Above the batteries of an outdoor robot, a 180 × 100 mm circuit board and a 190 g contactor of 90 × 38 mm need one common carrier that can be lifted out with both in place. It rests on four 15 mm rubber buffers with M4 threads, at x = 0 and 191 mm and y = ±74 mm; the board's centre is at x = 66, y = 14, with M3 holes at x offsets of 0 and ±85 and y offsets of ±45, and the contactor's is at x = 60, y = −63, with M4 holes 76 mm apart along x. There is room from x = −63 to 205 and for y = ±100, but two actuators' leads rise in the middle, ahead of x = 170, and need a passage 90 mm wide; the yearly need is 20.

The tray carries little weight, but must stay flat on soft mounts while the robot drives over rough ground. A plain 3 mm sheet of 5052 aluminium does that and weighs about 0.3 kg. It is 230 × 172 mm.

Board and contactor lie side by side with 8 mm between them. Six 4.2 mm holes take pressed-in M3 standoffs for the board, and two 5.4 mm holes take pressed-in M4 nuts for the contactor. Nobody then has to reach beneath the tray with a spanner.

A notch 104 mm wide and 38 mm deep in the front edge passes the actuators' leads. It leaves an arm 34 mm wide on each side, out to the front buffers. The mounting holes are 5 mm for M4 screws, which allows for small errors between the buffers.

All of it is one laser-cut profile. It needs no paint inside the closed hull.

CAD program (CadQuery, mm):

```python
"""Electronics tray. The brief's x = 0, at the rear buffers, is x = -350 here."""

import cadquery as cq

SIDES = (-1, 1)  # right, left
CLINCH = {3: 4.2, 4: 5.4, 5: 6.4}  # holes for self-clinching parts
BAR_X = (-350, -159)
TRAY_MOUNT_Y = 74
CONTROL_AT = (-284, 14)
CONTROL_HOLES = [(a * 85, b * 45) for a in (-1, 0, 1) for b in SIDES]
CONTACTOR_AT = (-290, -63)


def plate(x0, x1, y0, y1, thickness, radius):
    """A plate on z = 0 with rounded corners."""
    return (
        cq.Workplane("XY")
        .center((x0 + x1) / 2, (y0 + y1) / 2)
        .rect(x1 - x0, y1 - y0)
        .extrude(thickness)
        .edges("|Z")
        .fillet(radius)
    )


tray = (
    plate(-378, -148, -86, 86, 3, 8)
    .cut(plate(-186, -130, -52, 52, 3, 8))  # the shoulder actuators' leads pass here
    .faces(">Z")
    .workplane(origin=(0, 0, 0))
    .pushPoints([(x, s * TRAY_MOUNT_Y) for x in BAR_X for s in SIDES])
    .hole(5)
    .pushPoints([(CONTROL_AT[0] + x, CONTROL_AT[1] + y) for x, y in CONTROL_HOLES])
    .hole(CLINCH[3])
    .pushPoints([(CONTACTOR_AT[0] + s * 38, CONTACTOR_AT[1]) for s in SIDES])
    .hole(CLINCH[4])
)

result = tray
```
